When a 178 kg cleaning robot loses power, somebody grabs it at the rear and pushes. This part is what they hold.

- It lies in a plane that leans 37° to the rear. Datum: the middle of that plane's base line, 793 mm above the floor.
- Its two ends are centred 218.7 mm to each side and 41.6 mm up the plane. There the legs' axes lean outward, going up, by 12°.
- Each end takes a flat steel tang, 33.8 × 8 mm, which reaches 40 mm up inside the leg.
- Load: 300 N at the grip, square to the plane, shared by both ends.
- Grip between 1,000 and 1,100 mm above the floor; overall width under 560 mm.
- Comfortable for a full hand, from either side or the middle.
- Indoor use, wet hands, daily wiping. 3,000 a year.

A single bow of bent steel tube gives a grip all the way round and needs no joint between its ends. The tube is 38 × 1.5 mm: a full handhold, with a 35 mm bore that just admits the tang, whose diagonal is 34.7 mm.

From each end the leg runs straight for 53 mm, then turns through 102° on a 195 mm radius into a 78 mm straight at the top. Both bends share that radius, so one tool makes them, and at five times the diameter the thin wall should not wrinkle. The bow is 506 mm wide, and the grip's centre is 1,056 mm above the floor.

Each end carries 150 N at 287 mm, or 43 N m. The tube's section modulus is 1,510 mm³, so the bending stress is 29 N/mm² against a yield of 235. S235 welds readily to the tangs, and powder coating afterwards covers tube and welds together.

CAD program (CadQuery, mm):

```python
"""Handle, drawn upright: the plane that leans on the robot is the xz plane here, with the datum as origin, x to the right and z up the plane."""

import math

import cadquery as cq

HANDLE_D = 38
HANDLE_WALL = 1.5
HANDLE_X, HANDLE_WIDEST = 234, 134  # the bow's widest point
HANDLE_CORNER, HANDLE_TOE, HANDLE_LEG = 195, 12, 53  # each side's arc runs so many degrees below that point, then straight
TOE = math.radians(HANDLE_TOE)


def handle_end(s):
    """An end of the tube, in the bow."""
    x, z = round_bow(s, -HANDLE_TOE)
    return x - s * HANDLE_LEG * math.sin(TOE), z - HANDLE_LEG * math.cos(TOE)


def round_bow(s, angle):
    """On a side's arc, so many degrees above the widest point."""
    a = math.radians(angle)
    return s * (HANDLE_X - HANDLE_CORNER + HANDLE_CORNER * math.cos(a)), HANDLE_WIDEST + HANDLE_CORNER * math.sin(a)


run = (
    cq.Workplane("XZ")
    .moveTo(*handle_end(1))
    .lineTo(*round_bow(1, -HANDLE_TOE))
    .threePointArc(round_bow(1, 45), round_bow(1, 90))
    .lineTo(*round_bow(-1, 90))
    .threePointArc(round_bow(-1, 45), round_bow(-1, -HANDLE_TOE))
    .lineTo(*handle_end(-1))
)

x, z = handle_end(1)
handle = (
    cq.Workplane(cq.Plane(origin=(x, 0, z), xDir=(0, 1, 0), normal=(math.sin(TOE), 0, math.cos(TOE))))
    .circle(HANDLE_D / 2)
    .circle(HANDLE_D / 2 - HANDLE_WALL)
    .sweep(run)
)

result = handle
```
